Needed: 60 a year of the upper bridge over a robot car's front axle. It holds the top ends of both steering pivots and the steering servo. Measure from the point midway between the pivots, x toward the tail, in mm.
- Pivot bushes, 5.5 outside diameter, at (0, ±70), entering from below.
- It rests on four M3 spacers at (−14, ±38) and (3, ±51).
- The servo's case, 40.4 × 20, lies crosswise about the datum and comes up from below until its ears meet the underside. Its M4 ear holes are at (±5, ±24.75). A lead boot, 4.5 wide and with its outer corners rounded to 1, stands 2 out of its +y end and must pass too.
- A nose block on top takes M3 screws at (−37.5, ±36) and (−27.5, ±19).
- With someone leaning on the car, each front wheel pushes its pivot up with 69 N.

The worst load is the upward push on the pivots, which stand 19 mm outside the nearest spacers. In 2 mm 6061-T6 the ear at the spacer hole has 14 mm of net width, so 69 × 19 / 9.3 mm³ gives about 140 MPa, half the yield. That settles the thickness.

The outline is 57 mm long, with ears 13 wide round the bushes. It is laser-cut flat and anodised. The servo window is 20.6 × 41, which leaves 0.3 all round, and a notch 5 wide and 3 deep lets the boot through. Only a 4.7 mm strip remains behind the window, so I keep all other holes out of it. The two bush seats are cut undersize, then drilled and reamed from below, where the bushes enter, and get a 0.3 lead-in on that side.

CAD program (CadQuery, mm):

```python
"""Kingpin plate. The point midway between the pivots is at x = -90, y = 0 here, and z = 0 is the underside."""

import math
import cadquery as cq

SIDES = (-1, 1)
M3_CLEAR = 3.4
M4_CLEAR = 4.5
LEAD_IN = 0.3
WHEELBASE = 180
FRONT_AXLE = -WHEELBASE / 2
PLATE_T, PLATE_CORNER = 2, 4
PLATE_FRONT = -110
NECK_HALF = 44
UPPER_FRONT = -132
UPPER_REAR = -75
EAR_R, EAR_ROOT, EAR_HEEL = 6.5, 54, -83
STOP_SPACER = (-87, 51)  # steering stops: the inner wheel's arm and rod end meet a rear spacer 5 degrees past full lock, and 20 short of dead centre
SPACERS = [(x, side * y) for x, y in ((-104, 38), STOP_SPACER) for side in SIDES]
NOSE_SCREWS = [(x, side * y) for x, y in ((-127.5, 36), (-117.5, 19)) for side in SIDES]
KINGPIN_Y = 70
BUSH_D = 5.5
SERVO_L = 40.4
SERVO_W = 20
SERVO_HOLE_X = 49.5
SERVO_HOLE_Y = 10
LEAD_NOTCH = (5, 3)
SERVO_PLAY = 0.3
SERVO_SCREWS = [(FRONT_AXLE + a * SERVO_HOLE_Y / 2, b * SERVO_HOLE_X / 2) for a in SIDES for b in SIDES]
KINGPINS = [(FRONT_AXLE, side * KINGPIN_Y) for side in SIDES]


def axle_plate(nose, tail):
    """A plate's outline, with an ear for each kingpin; nose and tail are its right edge before and behind the ears."""
    front = [*nose, (PLATE_FRONT, NECK_HALF), (FRONT_AXLE - EAR_R, EAR_ROOT), (FRONT_AXLE - EAR_R, KINGPIN_Y)]
    rear = [(FRONT_AXLE + EAR_R, KINGPIN_Y), (EAR_HEEL, NECK_HALF), *tail]
    ear_tip = KINGPIN_Y + EAR_R
    return (
        cq.Workplane("XY")
        .polyline([(x, -y) for x, y in front])
        .threePointArc((FRONT_AXLE, -ear_tip), (FRONT_AXLE + EAR_R, -KINGPIN_Y))
        .polyline([(x, -y) for x, y in rear[1:]] + rear[::-1], includeCurrent=True)
        .threePointArc((FRONT_AXLE, ear_tip), (FRONT_AXLE - EAR_R, KINGPIN_Y))
        .polyline(front[-2::-1], includeCurrent=True)
        .close()
        .extrude(PLATE_T)
        .edges("|Z")
        .filter(lambda e: abs(e.Center().y) < KINGPIN_Y - 1)
        .fillet(PLATE_CORNER)
        .pushPoints(KINGPINS)
        .circle(BUSH_D / 2)
        .cutThruAll()
        .pushPoints(SPACERS)
        .circle(M3_CLEAR / 2)
        .cutThruAll()
    )


# window and ear holes of a standard servo
window = (
    cq.Workplane("XY", origin=(FRONT_AXLE, 0, 0))
    .box(SERVO_W + 2 * SERVO_PLAY, SERVO_L + 2 * SERVO_PLAY, PLATE_T, centered=(True, True, False))
    .edges("|Z")
    .fillet(1)
)
lead_notch = (
    cq.Workplane("XY", origin=(FRONT_AXLE, SERVO_L / 2 + SERVO_PLAY, 0))
    .slot2D(2 * LEAD_NOTCH[1], LEAD_NOTCH[0], 90)
    .extrude(PLATE_T)
)

plate = (
    axle_plate([(UPPER_FRONT, NECK_HALF)], [(UPPER_REAR, NECK_HALF)])
    .cut(window)
    .cut(lead_notch)
    .pushPoints(NOSE_SCREWS)
    .circle(M3_CLEAR / 2)
    .cutThruAll()
    .pushPoints(SERVO_SCREWS)
    .circle(M4_CLEAR / 2)
    .cutThruAll()
    .faces("<Z")
    .edges("%CIRCLE")
    .filter(lambda e: math.isclose(e.radius(), BUSH_D / 2, abs_tol=1e-6))
    .chamfer(LEAD_IN)
)

result = plate
```
